You are shaping the part of a cane's handle that the hand holds. It is built on a rigid frame of glass-filled polypropylene. Measure from the tube's axis and the frame's lower end. The frame's round neck, 29.3 mm across, stays bare up to 18 mm. Inside your part it steps down to 27.5 mm, tapers to 26.5 mm and ends 39 mm up, round the cane tube's socket. From it a finned spine arches forward, about 21 mm wide and 25 mm high at mid-length, where its top is 61 mm up. Each side has three slots 3.6 mm wide, and three 2.8 mm holes pass through. The spine ends about 105 mm out, and a strap eye at 107.5 mm out and 37 mm up must stay free. The user leans on the part with 1,000 N, sometimes with wet hands, and it must neither shift nor peel. The hand shouldn't slide off the end. Yearly number: 100,000.

To stay put without glue, the grip is moulded straight over the frame in plain polypropylene, which fuses with the frame's own polymer. It also runs into the slots and meets itself through the three holes, so it is locked by shape too.

Over the spine it is a skin of about 2 mm, which makes the grip 25 mm wide and about 30 mm high. Such a thin layer cools quickly, and the frame carries the bending. The horn, the finger bumps and the rim of the flared end are 4 to 5 mm thick, though, and what fills the slots reaches about 11 mm in from the mould's wall, between fins of plastic, so these places cool last and set the moulding time.

The back rises into a horn behind the axis for the thumb. Underneath, three low bumps about 23 mm apart part the fingers. The far end flares to 38 by 32 mm, so the hand can't slide off, and the strap's eye stands out beyond it.

For wet hands the top has diamond-shaped pits at 2.5 mm pitch, up to 0.25 mm deep. They get shallower towards the mould's parting line along the middle, so the grip releases from both halves.

The part in build123d (millimetres):

```python
"""Grip. Second shot, which fuses with the core. In one shot the arched grip would be 13 thick even round a core pin."""

from functools import cache
from build123d import *

DRAFT = 1
LEAD_IN = 0.5
GRIP = [
    ((-15, 18), (0, 15, 18), (15, 18)),
    ((-15.5, 26), (0, 15, 22.5), (15.2, 19.5)),
    ((-17, 34), (0.5, 15, 27), (15.5, 21)),
    ((-20, 43), (1.5, 15, 31), (16, 22.5)),
    ((-21.5, 51), (3, 14.9, 34), (17, 24)),
    ((-21.5, 56), (4.5, 14.8, 36), (18, 25)),
    ((-19.5, 57.5), (6, 14.7, 37.5), (19, 25.7)),
    ((-14, 56.5), (8, 14.5, 39), (20.5, 26.5)),
    ((-5, 54.5), (11.5, 14.1, 40.5), (22.5, 27.2)),
    ((7, 55), (17, 13.6, 42), (25.5, 28)),
    ((20, 57), (25.5, 13, 43.5), (31, 29.5)),
    ((35, 60), (37.5, 12.6, 45.5), (40, 31.5)),
    ((50, 62.5), (51, 12.5, 47.5), (52, 33)),
    ((65, 63), (65, 12.5, 48), (65, 33.5)),
    ((80, 61.5), (78.5, 12.5, 46.5), (77, 32)),
    ((92, 58), (89, 12.3, 44), (86, 30)),
    ((103, 53), (98.5, 12, 40), (94, 27)),
]
NECK_D, NECK_H, BEAD_D, BEAD_H, BEAD_ROUND = 29.3, 18, 30, 8, 2
TAIL = Plane(Location((102, 0, 37.5), (0, 19, 0)))
TAIL_R, TAIL_OVAL, TAIL_ROUND, TAIL_CROWN, TAIL_FLARE, TAIL_WAIST = 19, 0.85, 1.6, 0.8, 9, 11.5
LUG = [(102.5, 48), (96, 31.5), (110, 32), (112.5, 37)]
LUG_T, LUG_ROUND, EYE_AT, EYE_D = 3, 2.5, (107.5, 37), 3.4
BUMPS, BUMP_R, BUMP_W, BUMP_BLEND = [(34.5, 32), (57.5, 35), (80, 33.5)], 4, 14, 2
CHEQUER_FROM, CHEQUER_COLUMNS, CHEQUER_ROWS = (-14, 0.1, 56.5), 94, 14
CHEQUER_PITCH, CHEQUER_FILL, CHEQUER_DEPTH = 2.5, 0.8, 0.25
SOCKET = 36
SOCKET_ROOT_D = 27.5
SOCKET_D = 26.5
VAULT_D, VAULT_TOP_D, VAULT_H, VAULT_WALL = 19, 11.5, 12, 3  # the socket's conical roof, which ties the spine's back to it
CORE_SIZE, CORE_TAIL, CORE_TAIL_BACK = 0.85, 0.78, 2.2
CORE_WEB, SLOT_W, SLOT_DEPTH, SLOT_PITCH = 3.2, 3.6, 12, 6.8
SPINE = [(-22, 44), (0, 39.5), (14, 40.3), (28, 43.8), (62, 48.3), (85, 45), (105, 36.5)]
TIES, TIE_D = (0.5, 0.7, 0.9), 2.8  # holes along the spine, through which the grip's two sides meet
BASE = (Align.CENTER, Align.CENTER, Align.MIN)


def corner(sketch, point):
    return sketch.vertices().sort_by_distance(point)[0]


def grip_side(size=1):
    """One side of the grip, lofted along its three rails; size shrinks every section."""
    rails = [[Vector(p[0], 0, p[1]) if len(p) == 2 else Vector(p) for p in rail] for rail in zip(*GRIP)]
    rails = [Edge.make_spline(rail, parameters=list(range(len(GRIP)))).geom_adaptor() for rail in rails]
    sections = []
    for step in range(3 * len(GRIP) - 2):
        points = [Vector(rail.Value(step / 3)) for rail in rails]
        middle = Vector(points[1].X, 0, points[1].Z)
        back, flank, belly = (middle + (p - middle) * size for p in points)
        fullness = [(0, 0.85 * flank.Y + 0.6 * (flank - back).length, 0), (0, -1.7 * flank.Y, 0)]
        sections.append(Wire([Edge.make_spline([back, flank, belly], fullness, parameters=[0, 1, 2], scale=False)]))
    return Shell.make_loft(sections).face()


def grip_body(size=1):
    side = grip_side(size)
    ends = [Face(Wire([edge, edge.mirror(Plane.XZ)])) for edge in side.edges().sort_by(SortBy.LENGTH)[:2]]
    return Solid(Shell([side, side.mirror(Plane.XZ), *ends])).fix()


@cache
def chequer():
    """Four corners and the bottom of each diamond on one side of the grip's back; they fade toward the parting line."""
    side, step, grid, pits = grip_side(), CHEQUER_PITCH / 2, [], []

    def on_skin(point):
        return -Plane(side.location_at(point))

    crest = on_skin(Vector(CHEQUER_FROM))
    for _ in range(CHEQUER_COLUMNS):
        spots = [crest]
        for _ in range(CHEQUER_ROWS):
            across = spots[-1].z_dir.cross(Vector(1, 0, 0)).normalized()
            spots.append(on_skin(spots[-1].origin + across * step))
        grid.append(spots)
        crest = on_skin(crest.origin + Vector(crest.z_dir.Z, 0, -crest.z_dir.X) * step)
    for column in range(1, CHEQUER_COLUMNS - 1):
        for row in range(1 + column % 2, min(CHEQUER_ROWS, column + 4), 2):
            spot = grid[column][row]
            rim = [spot.origin + (grid[column + c][row + r].origin - spot.origin) * CHEQUER_FILL for c, r in ((1, 0), (0, 1), (-1, 0), (0, -1))]
            if TAIL.to_local_coords(spot.origin).X < -TAIL_FLARE:
                pits.append([*rim, spot.origin - spot.z_dir * min(CHEQUER_DEPTH, CHEQUER_FILL * spot.z_dir.Y)])
    return pits


def chequered(solid, sides=(1, -1)):
    """Sinks the diamonds into both sides of the grip."""
    faces = solid.faces()
    for side in sides:
        pits = [[Vector(p.X, side * p.Y, p.Z) for p in pit] for pit in chequer()]
        skin = max((face for face in faces.filter_by(GeomType.BSPLINE) if side * face.position_at(0.5, 0.5).Y > 0), key=lambda face: face.area)
        faces.remove(skin)
        faces.append(skin.make_holes([Wire.make_polygon(pit[:4]) for pit in pits]))
        faces += [Face(Wire.make_polygon([pit[k], pit[(k + 1) % 4], pit[4]])) for pit in pits for k in range(4)]
    return Solid(Shell(faces))


def tail_flange(size=1):
    with BuildPart() as tail:
        with BuildSketch():
            with BuildLine():
                rim = CenterArc((0, TAIL_R - TAIL_ROUND), TAIL_ROUND, 0, 145)
                flare = TangentArc(rim @ 1, (-TAIL_FLARE, TAIL_WAIST), tangent=rim % 1)
                crown = TangentArc((TAIL_ROUND + TAIL_CROWN, 0), rim @ 0, tangent=(0, 1))
                Polyline(flare @ 1, (-TAIL_FLARE, 0), crown @ 0)
            make_face()
        revolve(axis=Axis.X)
        scale(by=(size, size * TAIL_OVAL, size), about=(0, 0, 0))
    return tail.part


def neck_outside():
    with BuildPart() as neck:
        with BuildSketch(Plane.XZ) as profile:
            Polygon((0, 0), (BEAD_D / 2, 0), (BEAD_D / 2, BEAD_H - LEAD_IN), (NECK_D / 2, BEAD_H), (NECK_D / 2, NECK_H),
                    (SOCKET_ROOT_D / 2, NECK_H + LEAD_IN), (SOCKET_D / 2, SOCKET + VAULT_WALL / 2), (0, SOCKET + VAULT_WALL), align=None)
            fillet(corner(profile, (BEAD_D / 2, 0)), BEAD_ROUND)
        revolve(axis=Axis.Z)
    return neck.part


def lug():
    with BuildPart() as eye:
        with BuildSketch(Plane.XZ) as outline:
            Polygon(*LUG, align=None)
            fillet(outline.vertices().sort_by(Axis.X)[-2:], LUG_ROUND)
            with Locations(EYE_AT):
                Circle(EYE_D / 2, mode=Mode.SUBTRACT)
        extrude(amount=LUG_T / 2, both=True)
    return eye.part


@cache
def core_outside():
    with BuildPart() as slots:
        with BuildLine(Plane.XZ) as path:
            Spline(*SPINE)
        with BuildSketch(Plane(path.line @ 0, x_dir=(0, 1, 0), z_dir=path.line % 0)):
            with Locations([((CORE_WEB + SLOT_DEPTH) / 2, k * SLOT_PITCH) for k in (-1, 0, 1)]):
                Trapezoid(SLOT_W, SLOT_DEPTH, 90 - DRAFT, rotation=90)
            mirror(about=Plane.YZ)
        sweep(path=path.line)
        with Locations((0, 0, SOCKET)):
            Cone(VAULT_D / 2 + VAULT_WALL, VAULT_TOP_D / 2 + VAULT_WALL, VAULT_H + 2 * VAULT_WALL, align=BASE, mode=Mode.SUBTRACT)
    with BuildPart() as core:
        add(grip_body(CORE_SIZE))
        add(TAIL * Pos(-CORE_TAIL_BACK, 0, 0) * tail_flange(CORE_TAIL))
        add(slots.part, mode=Mode.SUBTRACT)
        with Locations([Location(path.line @ along, (90, 0, 0)) for along in TIES]):
            Cylinder(TIE_D / 2, SLOT_DEPTH, mode=Mode.SUBTRACT)
        add([neck_outside(), lug()])
    return core.part


@cache
def grip_outside():
    with BuildPart() as bump:
        Sphere(BUMP_R, rotation=(0, -90, 0))
        scale(by=(1, BUMP_W / 2 / BUMP_R, 1), about=(0, 0, 0))
    with BuildPart() as grip:
        add(grip_body())
        add(TAIL * tail_flange())
        add([Pos(x, 0, z) * bump.part for x, z in BUMPS])
        fillet(grip.edges(Select.NEW), BUMP_BLEND)
    return grip.part


with BuildPart() as grip:
    add(grip_outside())
    add(core_outside(), mode=Mode.SUBTRACT)

result = chequered(grip.part)
```
